- Carries the worm that swings a small camera, so that the gear motor feels torque only.
- Datum: the worm's middle, z toward the motor.
- Worm: 7 mm pitch diameter, 12 long, with a 4 mm hub on the side away from the motor. It has a 3 mm bore, and a 1 mm cross hole at z = −8.
- Bearings: 3 × 8 × 4 from z = −14 to −10, and 5 × 11 × 5 from 9 to 14.
- Thrust of 55 N, either way.
- Motor: its face is at z = 21.5. Its 3 mm shaft has a flat, 1.17 mm from the axis, and reaches back to z = 14.5. The two axes may not line up exactly.
- Dry gas; 12 a year.

Thrust decides the steps. A collar 6.5 mm across, from z = 6 to 9, stands between worm and larger bearing and takes the push toward the motor. The other way, the worm's hub bears on the small bearing. A 1 mm pin through hub and shaft passes the torque.

The shaft is 3 mm under the worm. Thrust and tooth forces bend it with about 225 N mm, and 225 / 2.65 gives 85 MPa, which 303 carries. That steel also turns well at this size.

The 5 mm tail runs to z = 20, 1.5 mm short of the motor. A slot 2.75 mm wide and 6 deep takes the flatted motor shaft with 0.04 mm of play on either side. Along the slot the motor shaft is free, but the slot turns with the worm, and twice a turn an offset of the axes lies straight across it. Only the play takes it up then, so the two axes must agree within 0.04 mm; a larger offset loads the bearings, and the motor's too.

CAD program (FreeCAD, mm):

```python
"""Worm shaft."""

import FreeCAD as App
import Part
from FreeCAD import Vector

SHAFT_FLAT = 0.39  # of the diameter, from the axis
WORM_L = 12
WORM_HUB = 4
SWING_SHAFT = 3
NOSE_BEARING, WORM_BEARING, WORM_BEARING_Y = (3, 8, 4), (5, 11, 5), 9  # 693 and 685: each takes the worm's thrust one way
WORM_COLLAR, WORM_PIN, WORM_TAIL_Y, WORM_SLOT_PLAY = 6.5, (1, 5), 20, 0.04  # the slotted tail floats on the motor's flat
NOSE_BEARING_Y, WORM_PIN_Y = -WORM_L / 2 - WORM_HUB - NOSE_BEARING[2], -(WORM_L + WORM_HUB) / 2
WORM_RING_Y = WORM_BEARING_Y + WORM_BEARING[2]


def half_section(*points):
    """Half section of a turned piece from (diameter, z) corners; a third number chamfers that corner."""
    corners = [Vector(p[0] / 2, 0, p[1]) for p in points]
    outline = []
    for i, (p, corner) in enumerate(zip(points, corners)):
        if len(p) == 3:
            for neighbour in (corners[i - 1], corners[(i + 1) % len(corners)]):
                outline.append(corner + (neighbour - corner).normalize() * p[2])
        else:
            outline.append(corner)
    return Part.Face(Part.makePolygon(outline + [outline[0]]))


WORM_SLOT = (-SWING_SHAFT * SHAFT_FLAT - WORM_SLOT_PLAY, SWING_SHAFT / 2 + WORM_SLOT_PLAY)  # its two walls


def make_worm_shaft():
    """From the worm's middle, z toward the motor."""
    nose, journal, worm = NOSE_BEARING[0], WORM_BEARING[0], WORM_L / 2
    half = half_section((0, NOSE_BEARING_Y), (nose, NOSE_BEARING_Y, 0.3), (nose, worm), (WORM_COLLAR, worm), (WORM_COLLAR, WORM_BEARING_Y), (journal, WORM_BEARING_Y),
                        (journal, WORM_TAIL_Y, 0.3), (0, WORM_TAIL_Y))
    shaft = half.revolve(Vector(0, 0, 0), Vector(0, 0, 1), 360)
    pin = Part.makeCylinder(WORM_PIN[0] / 2, WORM_COLLAR, Vector(0, -WORM_COLLAR / 2, WORM_PIN_Y), Vector(0, 1, 0))
    slot = Part.makeBox(WORM_SLOT[1] - WORM_SLOT[0], WORM_COLLAR, WORM_TAIL_Y, Vector(WORM_SLOT[0], -WORM_COLLAR / 2, WORM_RING_Y))
    return shaft.cut(pin).cut(slot)


result = make_worm_shaft()
Part.show(result)
```
